- Blue armour on top of a toy robot's white foot. It hides the ankle joint from the front. Datum: the ankle axis, in the middle of the foot.
- It stands on the foot's flat deck, 25.3 mm below the datum. The foot is 53 mm wide and reaches 42 mm ahead of the datum and 48 mm behind. Its sides and heel rise round the deck and leave a recess for the cap: 43.8 mm at its widest, narrower toward toe and heel, from 36.6 mm ahead of the datum to 37.1 mm behind.
- A fork for the ankle rises from the deck: 12 mm wide, from 4.4 mm ahead of the datum to 24.4 mm behind, and higher than the cap.
- The hollow shin swings 5.5° each way about the datum. Its front edge arches up to about 1 mm above the axis, and the fork must not show through that gap.
- Two 2.6 mm screws come up through the deck, 12 mm to each side and 6 mm behind the datum. They enter by 6.9 mm and also hold the sole.
- It must bear a 20 N pull.
- Needed: 200,000 a year, the same for both feet.

Blue ABS gives a colour that can't chip, and injection moulding gives the faceted toe plates at no extra work. The cap is a shell with a 1.6 mm wall, open at the bottom, 43.6 mm wide at the deck. All of it leaves the mould upward or downward.

A window 13.2 mm wide and 29.6 mm long lets the fork through with at least 0.4 mm to spare. That leaves the gap under the shin's front edge. An apron closes it: a wall 14 mm wide and 1.8 mm thick at its foot, which rises just ahead of the fork to 2 mm above the ankle axis. Its top ends inside the shin, so it covers the gap, and the mould's gate mark on it is out of sight.

Two bosses, 5.2 mm across with 2.1 mm holes, reach down to the deck. The screws pull them tight against it, so the thin rim carries little of the clamping load.

The part in CadQuery (millimetres):

```python
"""Instep cap. z is up and the toes point to -y; the datum, the ankle axis, is at y = -10, z = 34."""

import math
import cadquery as cq

WALL = 1.6
DRAFT, PIN_DRAFT = 0.7, 0.55
PILOT_D = 2.1
BOSS_D = 5.2
ANKLE_Z = 34
HIP_Y, LINK_Y = -10, 10  # the ankle axis, and the axis of the pin at the fork's rear
DECK_Z = 8.7
APRON_Y, APRON_T, APRON_Z = HIP_Y - 6.3, 1.8, ANKLE_Z + 2  # on the instep cap: hides the fork, and ends inside the shin
INSTEP = [(11.5, -46.5, 8.7), (16.5, -34, 8.7), (21.8, -8, 8.7), (21.8, 10, 8.7), (15.5, 27, 8.7), (11, -45.5, 13), (15.6, -30.5, 22), (21, -8, 20), (21, 10, 19.5), (15, 26.5, 21), (11.5, -28, 29), (14.5, -10, 29.5), (14, 8, 28), (9, 17, 27)]
TOE_PLATES = [[(7.5, -46.2, 12), (7, -46, 15.3), (5.5, -40.3, 21.5), (7, -38, 19)], [(7, -38.7, 22), (7.5, -34.7, 26), (8, -33, 23)], [(8, -35, 25), (8, -34, 26.6), (8.5, -30, 29.6), (9, -28, 27)]]
SOLE_SCREWS = [(12, -4), (-12, -4)]


def polygon(points):
    return cq.Face.makeFromWires(cq.Wire.makePolygon(points, close=True))


def rim(points, normal):
    """The corners, in order, of the convex outline round points in one plane."""
    ring = [max(points, key=lambda p: (p - points[0]).Length)]
    while True:
        tip, best = ring[-1], None
        for p in points:
            if p is tip:
                continue
            if best is None:
                best = p
                continue
            turn = (best - tip).cross(p - tip).dot(normal)
            if turn < -1e-6 or (turn < 1e-6 and (p - tip).Length > (best - tip).Length):
                best = p
        if best is ring[0]:
            return ring
        ring.append(best)


def facets(points):
    """The convex, faceted solid round the points."""
    spots = [cq.Vector(*p) for p in dict.fromkeys(tuple(map(float, p)) for p in points)]
    sides = {}
    for i, a in enumerate(spots):
        for j, b in enumerate(spots[:i]):
            for c in spots[:j]:
                normal = (b - a).cross(c - a)
                if normal.Length < 1e-6:
                    continue
                normal = normal.normalized()
                levels = [normal.dot(p - a) for p in spots]
                if min(levels) < -1e-6 and max(levels) > 1e-6:
                    continue  # points on both sides: not a face
                if max(levels) > 1e-6:
                    normal = normal * -1
                sides[tuple(k for k, level in enumerate(levels) if abs(level) < 1e-6)] = normal
    faces = [polygon(rim([spots[k] for k in flat], normal)) for flat, normal in sides.items()]
    return cq.Solid.makeSolid(cq.Shell.makeShell(faces))


def shrunk(points, by):
    """The points drawn in, so that their box is smaller all round."""
    spans = [(min(v), max(v)) for v in zip(*points)]
    return [[v + by * (1 - 2 * (v - low) / (high - low)) for v, (low, high) in zip(p, spans)] for p in points]


def swollen(solid, radius):
    """The solid grown all round, which rounds its edges."""
    skins = solid.shell([], radius).Shells()
    return cq.Solid.makeSolid(max(skins, key=lambda s: s.Area()))


def softened(points, radius, inset=0.0):
    """A faceted solid whose edges are all rounded, inset all round. Inside a wall they keep at least half of it as their radius."""
    radius = max(radius, 1.5 * inset)
    return swollen(facets(shrunk(points, radius)), radius - inset)


def paired(points):
    """Points of the left half and their mirror images."""
    return [(s * x, *rest) for x, *rest in points for s in (1, -1)]


def whole(outline):
    """The closed outline of which this is the half."""
    return outline + [(-x, y) for x, y in outline[::-1] if x]


def rooted(points, root):
    """The points of an armour plate, and its drafted root at the given level."""
    middle = [sum(p[i] for p in points) / len(points) for i in range(2)]
    spread = lambda p, i: p[i] + math.copysign(0.03 * abs(p[2] - root), p[i] - middle[i])
    return points + [(spread(p, 0), spread(p, 1), root) for p in points]


def peg(at, d, start, end, draft=DRAFT):
    """A round of diameter d at start, which narrows toward end by the draft."""
    length = end - start
    return cq.Solid.makeCone(d / 2, d / 2 - length * math.tan(math.radians(draft)), length, cq.Vector(*at, start), cq.Vector(0, 0, 1))


def boss(at, start, end, d=BOSS_D, hole=PILOT_D):
    """A bored boss whose tip is at start."""
    return peg(at, d, start, end, -DRAFT).cut(peg(at, hole, start, start + 9.5 * hole, PIN_DRAFT))


def plan(points, z):
    return whole([(x, y) for x, y, level in points if level == z])


def sunk(points, z):
    """The points, with those on the level z carried on below it."""
    return [(x, y, level - 4 * (level == z)) for x, y, level in paired(points)]


def instep_skin(inset=0.0):
    return cq.Workplane(obj=softened(sunk(INSTEP, DECK_Z), 3.5, inset))


def fork_window():
    return (
        cq.Workplane("XY", origin=(0, (HIP_Y + LINK_Y) / 2, 20))
        .rect(13.2, LINK_Y - HIP_Y + 9.6)
        .extrude(13)
    )


cap = instep_skin()
for plate in TOE_PLATES:
    cap = cap.union(facets(rooted(paired(plate), DECK_Z + 1)))

apron = cq.Workplane("XY", origin=(0, APRON_Y, 27)).rect(14, APRON_T).extrude(APRON_Z - 27, taper=DRAFT)
cap = cap.union(apron)

hollow = instep_skin(WALL)
for at in SOLE_SCREWS:
    hollow = hollow.cut(cq.Workplane(obj=boss(at, DECK_Z - 0.1, 35)))
cap = cap.cut(hollow)

envelope = (
    cq.Workplane("XY", origin=(0, 0, DECK_Z))
    .polyline(plan(INSTEP, DECK_Z))
    .close()
    .extrude(40 - DECK_Z, taper=DRAFT)
)
cap = cap.intersect(envelope).cut(fork_window())

result = cap
```
